- Joins two fixed contacts of one pole when pushed down on them; carries 40 A.
- Datum: the bridge's centre. Silver-nickel tips, 6 mm across, are welded underneath at 8.5 mm to either side.
- A plastic carrier holds it in a window, 6 mm long in the bridge's direction. The window is 8.9 mm wide for entry and 6.9 mm wide where the bridge rests.
- A coil spring, 4.1 mm inside, presses on the centre with 14 N and must not wander.
- Steel arc plates stand 13.3 mm from the centre at both ends and must not be touched.
- Three a switch, 60,000 a year.

Forty amps and a weld joint call for copper, silvered against tarnish. A flat blank, 23.2 x 8.6 x 1.9 mm, just covers both tips and stays 1.7 mm clear of the arc plates.

Notches leave a waist 6.6 mm wide and 6.4 mm long. It drops into the carrier's narrow slot, and the wider ends stop the bridge from sliding out lengthwise. The waist still has 12.5 mm², so 40 A gives 3.2 A/mm².

A pip 3.2 mm across and 0.9 mm high centres the spring. It is half-sheared from the blank in the same tool, so it costs no extra piece. The spring's 14 N bends the bridge with 7 x 8.5 = 60 N mm. That is about 29 MPa even if the pip's whole width is counted as lost.

The model, in FreeCAD:

```python
"""Contact bridge."""

import FreeCAD as App
import Part
from FreeCAD import Vector

CONTACT_T = 1.9
BRIDGE_L, BRIDGE_W, WAIST_W, WAIST_L, PIP_D, PIP_H = 23.2, 8.6, 6.6, 6.4, 3.2, 0.9


def rounded_plate(width, length, radius, x=0):
    plate = Part.makeBox(width, length, CONTACT_T, Vector(x - width / 2, -length / 2, 0))
    corners = [e for e in plate.Edges if e.BoundBox.ZLength > CONTACT_T / 2]
    return plate.makeFillet(radius, corners)


bridge = rounded_plate(BRIDGE_W, BRIDGE_L, 2)
for x in (-(WAIST_W + 4) / 2, (WAIST_W + 4) / 2):
    bridge = bridge.cut(rounded_plate(4, WAIST_L, 0.3, x))

# half-sheared pip for the spring
bridge = bridge.fuse(Part.makeCylinder(PIP_D / 2, 2 * PIP_H, Vector(0, 0, CONTACT_T - PIP_H)))
bridge = bridge.cut(Part.makeCylinder(PIP_D / 2, 2 * PIP_H, Vector(0, 0, -PIP_H)))

result = bridge.removeSplitter()
Part.show(result)
```
